A square servo motor sits in a round hub on a robot's elbow. The gap round it must be covered, or spatter and grinding dust collect there.

Datum: the motor's axis and the hub's machined outer face.
- The hub is 170 mm across, its machined face 163 mm and its opening 141 mm. Between 92° and 216° the opening runs on into a recess in the elbow's neck, 62 mm deep and open at the face.
- The motor is 100 mm across its flats where it passes the face. Its corners are cut off at a 115 mm circle, and a flute for a screw takes each back to 47.6 mm from the axis.
- Its power socket is 22 mm wide and reaches 56 mm from the axis, at 90°. The socket's underside is 19 mm above the face.
- Three M4 threads in the face, on a 151 mm circle at 95°, 215° and 335°.
- The cover must come off with the motor and its socket in place.
- No load beyond knocks. The motor gets warm.
- Quantity: 500 a year.

The cover carries no load, so black acetal will do: it doesn't rust, needs no paint and cuts easily. Hot spatter can mark it, which is tolerable on a part held by three screws.

The outside is round, so it is turned from tube: 166 mm across, tapering to 162 mm over the last 8 mm. The window is then milled 102 mm square, 1 mm clear of the motor on each side. Its corners follow the motor's flutes at 2 mm, and at 3.5 mm where the 6 mm cutter turns; a plain square would leave a hole up to 22 mm wide at each. A notch 28 mm wide reaches out to 59 mm, so the ring lifts off over the power socket with 3 mm to spare on every side.

The ring is 18 mm thick and ends 1 mm under the socket. That depth lets the M4 heads sink 6 mm, where they catch nothing, and still leaves 12 mm of material under them.

From 124° to 184° the ring's edge bridges the neck's recess, and a plain ring would let dust in beneath it. So a wall 4 mm thick hangs from the edge there, 60 mm deep. It ends 2 mm above the recess's floor and 2.5 mm short of each side, which leaves room for the casting's draft and tolerance. A little dust still passes these slits, and can be blown out when the ring is off.

Wall and ring are one piece: the tube is bored to 158 mm over those 60 mm, and the sleeve that this leaves is milled away but for the wall. That turns 1.2 kg of acetal into chips, but it saves a second piece with a foot and two screws.

The part in CadQuery (millimetres):

```python
"""Guard for the elbow's servo motor (J3).

The motor's axis is the x axis, and the hub's machined face lies at x = 36. Angles run from +y toward +z.
"""

import math
import cadquery as cq

CENTRE = (0, 0)
CLEARANCE = {3: 3.4, 4: 4.5, 5: 5.5, 6: 6.6, 8: 9, 10: 11, 16: 18}
COUNTERBORE = {3: 6, 4: 8, 5: 10, 6: 11, 8: 15}
ELBOW_SIDE = 36
SERVO_1000 = {"square": 100, "circle": 115, "hole": 9}  # J3


def wrap(outline, circles):
    """A closed outline of arcs and tangents that runs anticlockwise round circles (a, b, radius)."""
    normals = []
    for (a, b, r), (c, d, s) in zip(circles, circles[1:] + circles[:1]):
        normals.append(math.atan2(d - b, c - a) - math.acos((r - s) / math.hypot(c - a, d - b)))
    for k, (a, b, r) in enumerate(circles):
        start, end = normals[k - 1], normals[k]
        sweep = (end - start) % math.tau if r > 0 else -((start - end) % math.tau)
        first, middle, last = ((a + r * math.cos(t), b + r * math.sin(t)) for t in (start, start + sweep / 2, end))
        outline = outline.lineTo(*first) if k else outline.moveTo(*first)
        outline = outline.threePointArc(middle, last)
    return outline.close()


def ring(d, count, start=0):
    """Spots evenly round a bolt circle."""
    turns = [math.radians(start + 360 * k / count) for k in range(count)]
    return [(d / 2 * math.cos(t), d / 2 * math.sin(t)) for t in turns]


GUARD_SCREWS = {"m": 4, "head": ELBOW_SIDE + 12, "face": ELBOW_SIDE, "spots": ring(151, 3, start=95)}

GUARD_HALF, GUARD_WALL = SERVO_1000["square"] / 2 + 1, 60  # the wall hangs in the neck's recess, 2 above its floor
# One corner of the window, which follows the motor's flute at a distance of 2; then all four
GUARD_CORNER = [
    (GUARD_HALF - 3, 32.5, 3),
    (*ring(SERVO_1000["circle"], 1, start=45)[0], 2 - 1.1 * SERVO_1000["hole"]),
    (32.5, GUARD_HALF - 3, 3),
]
GUARD_WINDOW = [(a * c - b * s, a * s + b * c, r) for c, s in ((1, 0), (0, 1), (-1, 0), (0, -1)) for a, b, r in GUARD_CORNER]
# The sleeve under the ring is cut away all round, but for the wall from 127 to 181 degrees
SLEEVE_WASTE = [CENTRE, *(ring(240, 1, start=angle)[0] for angle in (181, 255, 335, 50, 127))]

FOOT, TOP = ELBOW_SIDE - GUARD_WALL, ELBOW_SIDE + 18
# The corners (level, radius) along the outside, then back along the bore
SECTION = [
    (FOOT, 82.7), (FOOT + 0.3, 83), (ELBOW_SIDE + 10, 83), (TOP - 0.3, 81), (TOP, 80.7),
    (TOP, 48.3), (TOP - 0.3, 48), (ELBOW_SIDE + 0.3, 48), (ELBOW_SIDE, 48.3),
    (ELBOW_SIDE, 79), (FOOT + 0.3, 79), (FOOT, 79.3),
]

guard = cq.Workplane("XZ").polyline(SECTION).close().revolve(360, (0, 0, 0), (1, 0, 0))

waste = cq.Workplane("YZ", origin=(FOOT - 1, 0, 0)).polyline(SLEEVE_WASTE).close().extrude(GUARD_WALL + 1)
window = wrap(cq.Workplane("YZ", origin=(ELBOW_SIDE, 0, 0)), GUARD_WINDOW).extrude(TOP - ELBOW_SIDE)
# it comes off over the motor's socket
socket = (
    cq.Workplane("YZ", origin=(ELBOW_SIDE, 0, 0))
    .center(0, GUARD_HALF - 2)
    .rect(28, 20)
    .extrude(TOP - ELBOW_SIDE)
    .edges("|X")
    .fillet(4.5)
)

result = (
    guard.cut(waste)
    .cut(window)
    .cut(socket)
    .copyWorkplane(cq.Workplane("YZ", origin=(TOP, 0, 0)))
    .pushPoints(GUARD_SCREWS["spots"])
    .cboreHole(
        CLEARANCE[GUARD_SCREWS["m"]],
        COUNTERBORE[GUARD_SCREWS["m"]],
        TOP - GUARD_SCREWS["head"],
        TOP - GUARD_SCREWS["face"],
    )
)
```
